Above each of a drone's two engines lies an aluminium deck with cables on it and a fuel tank over it. The engine hangs from an open-work plate 20 mm below that deck. Something light has to keep radiant heat and hot air from rising straight onto the deck.

Datum: the engine's upright shaft axis and the plate's top face.
- Four M8 engine bolts go down through the plate at (±62, ±80), with their heads on top.
- Rubber isolators, 30 mm across, stand on the plate at x = -45 and 100, y = ±150.
- Two screw heads, 10 mm across, stand at (136, ±134).
- The plate's two middle openings span x = -75 to 146 and y = -120 to 120.
- The set moves on its isolators; leave room under the deck.
- Two of the deck's screw heads, 8.5 mm across, hang 5 mm below it at (146, ±28).
- Constant vibration. 80 a year.

Only a thin reflecting sheet is needed, so I use 0.61 mm 5052, laser-cut and bent. It weighs about 100 g.

It covers x = -80 to 150, which closes the two middle openings. It is 250 mm long and so ends 4 mm before the screw heads and 10 mm before the isolators; beyond that, heat can still rise past it.

Sheet this thin would flutter. Two edges are therefore turned up 10 mm along the whole length, with a 1 mm inner radius. Upward, they leave the underside flat on the plate and still keep 10 mm free under the deck, but only 5 mm under its two screw heads, which hang right over the outer edge. That is enough: each isolator carries about 40 N of the set and, at roughly 100 N/mm, yields 0.4 mm under it.

There are no fixings of its own. The four engine bolts pass through 9 mm holes and clamp the sheet under their heads, so it comes off with the engine and adds no screws. The air left between shield and deck insulates as well.

The model, in CadQuery:

```python
"""Heat shield."""

import cadquery as cq


def corners(x, y):
    return [(x, y), (-x, y), (-x, -y), (x, -y)]


SHIELD_T = 0.61
POSTS = corners(62, 80)
SHIELD_LINE, SHIELD_L, SHIELD_BEND = [(-80, 10), (-80, 0), (150, 0), (150, 10)], 250, 1


def make_heat_shield():
    (x0, top), (x1, bottom) = SHIELD_LINE[0], SHIELD_LINE[2]
    inside = [
        (x1 - SHIELD_T, top),
        (x1 - SHIELD_T, bottom + SHIELD_T),
        (x0 + SHIELD_T, bottom + SHIELD_T),
        (x0 + SHIELD_T, top),
    ]
    shield = (
        cq.Workplane("XZ", origin=(0, SHIELD_L / 2, 0))
        .polyline(SHIELD_LINE + inside)
        .close()
        .extrude(SHIELD_L)
    )
    shield = shield.edges("|Y").edges(">>Z[1]").fillet(SHIELD_BEND)
    shield = shield.edges("|Y").edges("<Z").fillet(SHIELD_BEND + SHIELD_T)
    posts = cq.Workplane("XY", origin=(0, 0, -1)).pushPoints(POSTS).circle(9 / 2).extrude(3)
    return shield.cut(posts)


result = make_heat_shield()
```
